Buoyancy for a sonde should sit right beside it, so that the submersible carrying it stays level. Design the part that holds this foam. Datum: x aft from mid-hull, y to starboard, z up from the hull axis; mm.
- It hangs under the sonde's collar, whose flat underside is at z -75, on two 3.5 x 25 tapping screws at (-90, -93) and (-160, -81). They need 13 mm of thread in the collar.
- The sonde passes through at about (-129, -104), leaning 8° with its foot aft, with a 55 mm ring around its neck.
- Two foam blocks, 58 long, 70 wide and 38 high, are glued on, one above and one below, centred at (-53, -118). Each lifts 1.4 N.
- The sonde's cable is tied down near (-200, -96).
- A ballast pod's side is at y -73, aft of x -134.
- Used in ponds, to 40 m.

The forces are small: both blocks together lift under 3 N. A flat plate is enough, laser cut from 12 mm acrylic. That takes any outline without tooling, and the foam glues well to it. The 25 mm screws pass through the 12 mm and leave 13 mm for the collar.

The outline reaches aft between the blocks and forward to the cable, with its outer corners rounded to 6 mm because acrylic cracks from sharp ones. Where it comes nearest to the pod, its edge lies at y -75, 2 mm clear.

A 58 mm round opening clears the sonde's leaning ring, by about 0.4 mm at the tightest place. On the inboard side this circle just reaches the plate's edge and would leave a sliver that breaks, so the opening runs out to the edge, 36 mm wide. Three 3.8 mm holes take the two screws and the cable tie.

CAD program (FreeCAD, mm):

```python
"""Sonde shelf. x and y are the brief's; z = 0 is the plate's underside, which lies at z -87 from the hull axis."""

import math
import FreeCAD as App
import Part
from FreeCAD import Vector

SONDE_TOP = (-136, -104, -31)
SONDE_RAKE = 8
SHELF_TOP = -75
SHELF_T = 12
SHELF_SCREWS = [(-90, -93), (-160, -81)]
STOP_RING_D = 55
SHELF = [(-224, -62), (-200, -104), (-135, -144), (-80, -158), (-20, -162), (-10, -94), (-10, -81), (-62, -81), (-80, -75), (-142, -75), (-190, -48)]
SHELF_TIE_HOLE = (-195.5, -93.5)


def sonde_centre(z):
    return SONDE_TOP[0] + (SONDE_TOP[2] - z) * math.tan(math.radians(SONDE_RAKE)), SONDE_TOP[1]


plan = Part.makePolygon([Vector(x, y, 0) for x, y in SHELF + SHELF[:1]])
shelf = Part.Face(plan).extrude(Vector(0, 0, SHELF_T))
shelf = shelf.makeFillet(6, [e for e in shelf.Edges if e.BoundBox.ZLength > SHELF_T / 2])

# the slot goes first: the ring's bore only touches the shelf's edge inside it
cx, cy = sonde_centre(SHELF_TOP - SHELF_T / 2)
shelf = shelf.cut(Part.makeBox(36, 40, SHELF_T + 2, Vector(cx - 18, cy, -1)))
shelf = shelf.cut(Part.makeCylinder(STOP_RING_D / 2 + 1.5, SHELF_T + 2, Vector(cx, cy, -1)))

for x, y in SHELF_SCREWS + [SHELF_TIE_HOLE]:
    shelf = shelf.cut(Part.makeCylinder(3.8 / 2, SHELF_T + 2, Vector(x, y, -1)))

result = shelf.removeSplitter()
Part.show(result)
```
